Background: behind the stop lever of a rotary actuator, a small plastic arm carries a magnet past the position switches. This piece joins the two so that they turn together. Datum: the lever's rear end face, z rearward.

- Lever: reamed bore 3.5, open for 7.3 below the face. An M2 set screw enters from +y at z = −5 and must find a flat at y = 1.1.
- Magnet arm: must stand 2.2 off the lever's face. Its D-shaped socket is 3.55 across and 4.5 deep, with its flat 1.14 from the axis, on the +y side. A 90° countersink, 4.15 across, opens its mouth. An M2 set screw meets that flat at z = 4.8.
- The lever's end is at least 7 across.
- Only the magnet arm's own inertia loads it.
- It must not draw off the magnet's field.
- 20,000 needed each year.

This is a round pin with a collar and almost no load, so I turn it from 6061 bar on both ends and mill two flats. Aluminium leaves the magnet's field alone.

The collar is 2.2 thick, which sets the magnet arm's height directly, and 7 across, so it seats on the lever's end. Stem and stub share one diameter, 3.47. That slides into the 3.5 bore with 0.03 of play and into the plastic socket with a little more.

The stem is 6.8 long and stops 0.5 short of the bore's end, so the collar always seats first. Its flat runs 3.8 up from the end, well past the set screw at z = −5. The stub is 4.3 long for a socket of 4.5, with a flat over 4.1 of it. The 0.2 left round at its foot sits in the socket's countersink, which is still 3.75 across at that depth, so the arm comes down on the collar. Both flats lie at y = 1.1 on the same side, which fixes the magnet's angle to the lever. Both ends are chamfered to enter easily.

CAD program (CadQuery, mm):

```python
"""Coupling."""

import cadquery as cq

EDGE = 0.3
STEM_BORE_R = 1.75
STEM_R, STEM_L, STEM_FLAT_Y = STEM_BORE_R - 0.015, 6.8, 1.1
COLLAR_R, COLLAR_H = 3.5, 2.2
STUB_L, STUB_FLAT, STEM_FLAT = 4.3, 4.1, 3.8

top = COLLAR_H + STUB_L

# A half section in radius and height, to be revolved about z.
profile = [(0, -STEM_L), (STEM_R - EDGE, -STEM_L), (STEM_R, EDGE - STEM_L), (STEM_R, 0), (COLLAR_R, 0), (COLLAR_R, COLLAR_H),
           (STEM_R, COLLAR_H), (STEM_R, top - EDGE), (STEM_R - EDGE, top), (0, top)]
coupling = cq.Workplane("XZ").polyline(profile).close().revolve(360, (0, 0), (0, 1))

stem_flat = (
    cq.Workplane("XY")
    .box(2 * STEM_R, 2, STEM_FLAT, centered=(True, False, False))
    .translate((0, STEM_FLAT_Y, -STEM_L))
)
stub_flat = (
    cq.Workplane("XY")
    .box(2 * STEM_R, 2, STUB_FLAT, centered=(True, False, False))
    .translate((0, STEM_FLAT_Y, top - STUB_FLAT))
)

result = coupling.cut(stem_flat).cut(stub_flat)
```
